The spray tank of a drone is blown from HDPE with a 2.5 mm wall, and its mould can't form a threaded neck that leans. Please design the neck as a separate part. It goes on a flat, round boss, 66 mm across with rounded edges, with a 49 mm hole in the middle.

It has to take a standard DIN 51 canister cap: 54 mm over the thread's crests, pitch 5 mm, buttress form 2 mm deep, two turns. The cap is 62 mm across. Its skirt reaches 19 mm below the neck's rim, and its flat gasket covers 43 to 54 mm. Users pour in 10 L by hand and tighten to about 2 N m. The joint to the tank must hold liquid for good, under pesticides, sun and shaking. 10,000 a year.

A permanent, tight joint to an HDPE tank is a weld, so the neck is HDPE too, injection moulded for a true thread. Its flange is 58.6 mm across and 3 mm thick and stays inside the boss's edge. A 48.8 mm spigot centres it in the hole and ends level with the wall's inside. Under the flange is a bead that melts away in the weld: a ring 1 mm high, from 50 to 56 mm across. With a flat underside the weld would eat about 1 mm of the flange's 3 mm and push the spigot as far into the tank.

The neck is 36 mm high. The thread is two turns of a 2 mm ridge. Its loaded flank is nearly square to the axis, so tightening doesn't wedge the cap outward, and it comes off the mould without cutting. The ridge's crest ends 3 mm short of the rim.

The bore is 44 mm at the rim and widens to 46.4 at the tank, so the core draws out that way. That leaves a 3 mm rim for the gasket. Below the cap's skirt the outside thickens toward the flange, where knocks on the cap bend the neck most.

The part in CadQuery (millimetres):

```python
"""Filler neck. Welded to the tank on z = 0, where its bead melts away. A blow mould that opens one way can't form the neck"""

import cadquery as cq

TANK_WALL = 2.5
FILLER_HOLE = 49
FILLER_THREAD = 54
FILLER_TURNS = 2
FILLER_NECK_H = 36
NECK_PITCH = 5
NECK_FLANGE = 3
WELD_BEAD = (50, 56, 1)  # inner and outer diameter, height
RIDGE_H = 2
RIDGE_LOADED = 0.35
RIDGE_CREST = 1.5
RIDGE_BACK = 1.15
RIDGE_FROM = 3
FILLER_RIDGE_Z = FILLER_NECK_H - RIDGE_FROM - RIDGE_CREST - FILLER_TURNS * NECK_PITCH


def helical(section, lead):
    """A section, as radius and height at angle 0, swept once round z."""
    r, z = section[0]
    path = cq.Wire.makeHelix(lead, lead, r, center=cq.Vector(0, 0, z))
    return cq.Workplane("XZ").polyline(section).close().sweep(path, isFrenet=True)


def neck_ridge(d, z):
    """Section of a neck's thread, whose loaded flank looks down and leaves the crest at z. Its foot is sunk into the neck."""
    foot = d / 2 - 1.2 * RIDGE_H
    return [(foot, z - 1.2 * RIDGE_LOADED), (d / 2, z), (d / 2, z + RIDGE_CREST), (foot, z + RIDGE_CREST + 1.2 * RIDGE_BACK)]


root, spigot = FILLER_THREAD / 2 - RIDGE_H, FILLER_HOLE / 2 - 0.1
bead_in, bead_out, bead_h = WELD_BEAD
bore_top = root - 3
neck = (
    cq.Workplane("XZ")
    .polyline([
        (bore_top + 1.2, -TANK_WALL),
        (spigot - 0.1, -TANK_WALL),
        (spigot, 0),
        (bead_in / 2, 0),
        (bead_in / 2, -bead_h),
        (bead_out / 2, -bead_h),
        (bead_out / 2, 0),
        (root + 4.3, 0),
        (root + 4.3, NECK_FLANGE - 0.5),
        (root + 1.8, NECK_FLANGE),
        (root, FILLER_RIDGE_Z - 5),
        (root, FILLER_NECK_H),
        (bore_top, FILLER_NECK_H),
    ])
    .close()
    .revolve(360, (0, 0, 0), (0, 1, 0))
)

ridge = helical(neck_ridge(FILLER_THREAD, FILLER_RIDGE_Z), NECK_PITCH)
for turn in range(FILLER_TURNS):
    neck = neck.union(ridge.translate((0, 0, NECK_PITCH * turn)))

result = neck
```
